Design the pin that sits 12.5 mm off centre in a small crank. It drives a sliding yoke through a ball bearing, and its far end turns a gas valve in step with the yoke.

Distances run from the crank's face towards the valve.
- Crank: an 8 mm hole, 12.5 mm deep, in stainless steel. The pin must never come loose.
- Bearing 698 (8 x 19 x 6 mm), from 3 to 9 mm, held endways both ways. It rolls in the yoke, whose far face is at 11 mm.
- Valve rotor: a radial slot, 4.1 mm wide, from 13.5 to 18.5 mm.

The bearing carries up to 240 N, reversing, at 72 rpm. The rotor needs up to 64 N at its slot. Everything runs in clean, dry helium near room temperature, for 16,000 hours between overhauls. 300 a year.

One piece does both jobs, so the valve can't slip against the stroke. It is turned from 42CrMo4 bar, bought at about 30 HRC, and ground where the bearing and the rotor run.

From the crank outwards:
- A shank of 8.02 mm, 12 mm long, pressed into the 8 mm hole.
- An 11 mm collar, 3 mm thick, which rests on the crank's face and backs the bearing's inner ring.
- The bearing seat, 8.008 mm, a light press. A groove at 9 mm, 0.9 mm wide, takes a standard circlip. The seat ends at 11 mm, flush with the yoke.
- A 4 mm tip to 18 mm, 0.5 mm short of the slot's floor.

Both loads together bend the shank at the crank's face by 240 x 6 + 64 x 15.75 = 2,450 N mm, or 48 MPa. The tip also sees 48 MPa at its root. Both are far below yield. But the load reverses 69 million times between overhauls, so fatigue sets the limit: at 30 HRC about 450 MPa for a smooth bar, and about 150 MPa at a sharp corner or the edge of a press fit. Both stresses are a third of that. The ends are chamfered 0.5 mm for assembly.

CAD program (CadQuery, mm):

```python
"""Crank pin. The crank's face is z = 0: the shank points to +z, and the brief's distances run towards -z."""

import cadquery as cq

TIGHT = 0.02  # interference of press fits
K5 = 0.008  # interference of bearing seats
YOKE_T = 10
ROLLER_D = 19
CRANK_X = 6
CRANK_PIN_D, CRANK_PIN_IN, PIN_GROOVE, PIN_GROOVE_W, ROLLER_W, DRIVER_D, DRIVER_X = 8, 12, 7.6, 0.9, 6, 4, -12

pin = (
    cq.Workplane("XY")
    .circle((CRANK_PIN_D + TIGHT) / 2)
    .extrude(CRANK_PIN_IN)
    .faces(">Z").edges().chamfer(0.5)
    .faces("<Z").workplane()
    .circle(11 / 2)
    .extrude(CRANK_X - ROLLER_W / 2)
    .faces("<Z").workplane()
    .circle((CRANK_PIN_D + K5) / 2)
    .extrude(YOKE_T / 2 + ROLLER_W / 2)
    .faces("<Z").edges().chamfer(0.5)
    .faces("<Z").workplane()
    .circle(DRIVER_D / 2)
    .extrude(-DRIVER_X - YOKE_T / 2)
    .faces("<Z").edges().chamfer(0.5)
)

groove = (
    cq.Workplane("XY", origin=(0, 0, -ROLLER_W / 2 - PIN_GROOVE_W - CRANK_X))
    .circle(ROLLER_D / 2)
    .circle(PIN_GROOVE / 2)
    .extrude(PIN_GROOVE_W)
)

result = pin.cut(groove)
```
